A small pinion in a servo gear train, turning freely on another gear's pin. Heights count from its lower thrust face.
- Pin: hardened steel, 1.98 mm, pushed in blind from above at assembly. It turns the same way at about 250 rpm while this gear does about 4,000.
- Thrust faces of the neighbours at 0 and 3.4 mm; the upper one can lift by 0.2 mm.
- It carries a 53-tooth aluminium wheel, 1 mm thick, between 0.1 and 1.1 mm, whose bore can be cut to suit. Torque between them 0.022 N·m.
- It drives a 48-tooth wheel: module 0.3, 20°, shift -0.3, axis 9.0 mm away, teeth from 1.5 to 3.0 mm.
- Greased for life, both directions.
- Quantity: 100,000 a year.

This piece is a gear and a bearing at once. Phosphor bronze runs well on a hard steel pin and is strong enough for the teeth. The mesh force is about 13 N, so the pin sees 13 / (2 × 3.4) = 2 MPa.

The centre distance gives 12 teeth, and a +0.3 shift keeps the hob from undercutting them. The tips measure 4.38 mm, and 0.5 mm of wall is left between the roots and the 2 mm bore.

A wall that thin can't rely on a heavy press. Over the wheel's 1 mm the teeth are turned down to 3.92 mm stubs that lock into a matching broached bore, with only 0.02 mm of grip. Even this closes the bore slightly, so it is reamed again after pressing.

Collars of 2.9 mm at both ends keep the wheel and the teeth off the neighbours. The upper mouth is coned by 0.2 mm to catch the pin.

The part in CadQuery (millimetres):

```python
"""First pinion."""

import math
import cadquery as cq

EDGE = 0.2
SHIFT = 0.3
PINION_LASH = 0.01


class Gear:
    def __init__(self, module, teeth, shift, backlash, pressure_angle=20):
        self.module = module
        self.teeth = teeth
        self.shift = shift
        self.backlash = backlash
        self.pressure_angle = pressure_angle


PINION_1 = Gear(0.3, 12, SHIFT, PINION_LASH)


def tip_d(gear):
    return gear.module * (gear.teeth + 2 + 2 * gear.shift)


PIN_BORE = 2
COLLAR_D = 2.9
FACE_1 = 1
PINION_1_L = 3.4
SEAT_STUB = 3.9  # a pinion's teeth are turned down to stubs, and its wheel's bore is broached to their form
STUB_GRIP = 0.02
PROUD = 0.1


def polar(radius, angle):
    return radius * math.cos(math.radians(angle)), radius * math.sin(math.radians(angle))


def root_d(gear):
    return tip_d(gear) - 4.5 * gear.module


def half_tooth_angle(gear, r):
    """Degrees from a tooth's middle to its involute flank, at radius r."""
    pressure, pitch_r = math.radians(gear.pressure_angle), gear.module * gear.teeth / 2
    tooth = gear.module * (math.pi / 2 + 2 * gear.shift * math.tan(pressure)) - gear.backlash
    roll = math.acos(min(pitch_r * math.cos(pressure) / r, 1))
    return math.degrees(tooth / (2 * pitch_r) + math.tan(pressure) - pressure - math.tan(roll) + roll)


def tooth_gap(gear, length):
    """An involute gap that the hob cuts, centred on +x."""
    base_r, root_r, out_r = polar(gear.module * gear.teeth / 2, gear.pressure_angle)[0], root_d(gear) / 2, tip_d(gear) / 2 + 0.02
    mid_r = 0.6 * base_r + 0.4 * out_r

    def flank(r, side):
        return polar(r, side * (180 / gear.teeth - half_tooth_angle(gear, r)))

    return (
        cq.Workplane("XY")
        .moveTo(*flank(root_r, -1))
        .lineTo(*flank(base_r, -1))
        .threePointArc(flank(mid_r, -1), flank(out_r, -1))
        .lineTo(out_r + gear.module / 2, 0)
        .lineTo(*flank(out_r, 1))
        .threePointArc(flank(mid_r, 1), flank(base_r, 1))
        .lineTo(*flank(root_r, 1))
        .close()
        .extrude(length)
    )


def stub_profile(gear, length, seat_stub, seat_l):
    """Radius and height of a pinion between its thrust collars; over the lower part the teeth are stubs that lock in the wheel."""
    collar, stub, tip, shoulder, top = COLLAR_D / 2, (seat_stub + STUB_GRIP) / 2, tip_d(gear) / 2, PROUD + seat_l, length - PROUD
    return [(collar, 0), (collar, PROUD), (stub - EDGE, PROUD), (stub, PROUD + EDGE), (stub, shoulder), (tip, shoulder), (tip, top - EDGE), (tip - EDGE, top),
            (collar, top), (collar, length)]


bore, mouth = PIN_BORE / 2, PIN_BORE / 2 + EDGE
pinion = (
    cq.Workplane("XZ")
    .polyline([(bore, 0), *stub_profile(PINION_1, PINION_1_L, SEAT_STUB, FACE_1), (mouth, PINION_1_L), (bore, PINION_1_L - EDGE)])
    .close()
    .revolve(360, (0, 0, 0), (0, 1, 0))
)

# one tooth points along +x
gap = tooth_gap(PINION_1, PINION_1_L)
for i in range(PINION_1.teeth):
    pinion = pinion.cut(gap.rotate((0, 0, 0), (0, 0, 1), (i + 0.5) * 360 / PINION_1.teeth))

result = pinion
```
